Cooling air from a rear fan has to be led forward along a servo motor's body, which is 139 mm square with open channels at its corners. Distances run rearward from the motor's mounting face. The duct is held by M4 screws into the body's sides, 206 mm back at axis height, and into two brackets whose faces stand 87.1 mm from the axis at 45 and 135°, 262 mm back. The fan's axis lies 2.5 mm below the shaft's. Its mounting plate sits in the duct from 327 to 330 mm, held by a spot weld on each of its four tabs, and fan and casing weigh under 2 kg. Connectors rise from the body's top, within 40 mm of the middle and from 204 to 244 mm back; the duct must slide on past them from behind. There is room for 175 mm of width and 90 mm below the axis. The duct must be earthed through its side screws. 3,000 are made a year.

At 3,000 a year folded sheet needs no tool of its own, so the shroud is 2 mm DC01, punched and dimpled on a turret press and folded eight times. It is powder coated.

It measures 155 × 149 mm with 23.5 mm chamfers, and is 196 mm long. The side walls stand 6 mm off the body for the air. At the side screws a dimple 6 mm deep brings the sheet down to the body; its 20 mm floor seats a washer and stays bare for the earth. Screw holes are 5.5 mm, to take up the folds' errors.

A slot 84 mm wide and 103 mm long, open at the front, passes the connectors with 2 mm a side and ends 1 mm behind them.

The bottom keeps a 60 mm gap, through which the press brake's punch comes free at the last bend. A separate strip closes it.

CAD program (FreeCAD, mm):

```python
"""Shroud. z = 0 is its front edge, 142 mm behind the motor's mounting face; the origin lies on the shaft's axis, +Z points forward and +Y up."""

import FreeCAD as App
import Part
from FreeCAD import Vector
from math import cos, radians, sin, tan

CLEARANCE_HOLE = {3: 3.4, 4: 4.5, 5: 5.5, 6: 6.6}
HOUSING_HALF = 69.5
SHROUD_Z, SHROUD_L, SHROUD_W, SHROUD_H, SHROUD_CHAMFER = -142, 196, 155, 149, 23.5
SHROUD_T, BEND_R, FAN_Y = 2, 1, -2.5
SHROUD_SLOT_W, SHROUD_SLOT_L, SHROUD_SLOT_R = 84, 103, 5
FLOOR_GAP_W = 60  # the brake's punch passes here at the last bend
SIDE_SCREW_Z, CHAMFER_SCREW_Z = -206, -262
DIMPLE_DEPTH = SHROUD_W / 2 - SHROUD_T - HOUSING_HALF
DIMPLE_FLOOR_D = 20  # the turret's emboss has walls of 45 degrees
CHAMFER_R = (SHROUD_W / 2 + SHROUD_H / 2 + FAN_Y - SHROUD_CHAMFER) * cos(radians(45))


def polar(r, angle):
    return r * cos(radians(angle)), r * sin(radians(angle))


def quartered(corners):
    """A whole outline from the corners of its first quarter."""
    half = corners + [(-x, y, *r) for x, y, *r in corners[::-1]]
    return half + [(-x, -y, *r) for x, y, *r in half]


def outline(corners):
    """A face through corners (x, y) or (x, y, radius)."""
    points = [Vector(c[0], c[1], 0) for c in corners]
    bends = []
    for i, (x, y, *radius) in enumerate(corners):
        p = points[i]
        if not radius:
            bends.append([p])
            continue
        r = radius[0]
        u = (points[i - 1] - p).normalize()
        v = (points[(i + 1) % len(points)] - p).normalize()
        angle = u.getAngle(v) / 2
        setback = r / tan(angle)
        middle = p + (u + v).normalize() * (r / sin(angle) - r)
        bends.append([p + u * setback, middle, p + v * setback])
    edges = []
    for bend, following in zip(bends, bends[1:] + bends[:1]):
        if len(bend) == 3:
            edges.append(Part.Arc(*bend).toShape())
        edges.append(Part.LineSegment(bend[-1], following[0]).toShape())
    return Part.Face(Part.Wire(edges))


SPACER_ANGLES = (45, 135)


def octagon(inset, radius):
    """The shroud's section about its own middle, so far inside its skin."""
    x, y, c = SHROUD_W / 2 - inset, SHROUD_H / 2 - inset, SHROUD_CHAMFER - inset * (1 - tan(radians(22.5)))
    return quartered([(x, y - c, radius), (x - c, y, radius)])


middle, top = Vector(0, FAN_Y, 0), SHROUD_H / 2 + FAN_Y
half, floor_r, rim_r = SHROUD_SLOT_W / 2, DIMPLE_FLOOR_D / 2, DIMPLE_FLOOR_D / 2 + DIMPLE_DEPTH
sides = [(Vector(side * SHROUD_W / 2, 0, SIDE_SCREW_Z - SHROUD_Z), Vector(-side, 0, 0)) for side in (1, -1)]
slot = [(half + 8, 1), (half + 8, 0), (half, 0, SHROUD_SLOT_R), (half, -SHROUD_SLOT_L)]

outside = outline(octagon(0, BEND_R + SHROUD_T)).extrude(Vector(0, 0, -SHROUD_L)).translated(middle)
inside = outline(octagon(SHROUD_T, BEND_R)).extrude(Vector(0, 0, -SHROUD_L)).translated(middle)
shroud = outside.cut(inside)

opening = outline(slot + [(-x, *rest) for x, *rest in slot[::-1]]).extrude(Vector(0, 0, 4 * SHROUD_T))
opening.Placement = App.Placement(Vector(0, top + 2 * SHROUD_T, 0), App.Rotation(Vector(1, 0, 0), 90))
shroud = shroud.cut(opening)

gap_corner = Vector(-FLOOR_GAP_W / 2, FAN_Y - SHROUD_H / 2 - 1.5 * SHROUD_T, -SHROUD_L)
shroud = shroud.cut(Part.makeBox(FLOOR_GAP_W, 3 * SHROUD_T, SHROUD_L, gap_corner))

for origin, inward in sides:
    shroud = shroud.fuse(Part.makeCone(rim_r, floor_r, DIMPLE_DEPTH, origin + inward * SHROUD_T, inward))
shroud = shroud.removeSplitter()

hole_r = CLEARANCE_HOLE[4] / 2 + 0.5
for origin, inward in sides:
    shroud = shroud.cut(Part.makeCone(rim_r, floor_r, DIMPLE_DEPTH, origin, inward))
    shroud = shroud.cut(Part.makeCylinder(hole_r, 4 * DIMPLE_DEPTH, origin - inward * (2 * DIMPLE_DEPTH), inward))
for a in SPACER_ANGLES:
    start = Vector(*polar(CHAMFER_R - 2 * SHROUD_T, a), CHAMFER_SCREW_Z - SHROUD_Z)
    shroud = shroud.cut(Part.makeCylinder(hole_r, 4 * SHROUD_T, start, Vector(*polar(1, a), 0)))

result = shroud.removeSplitter()
Part.show(result)
```
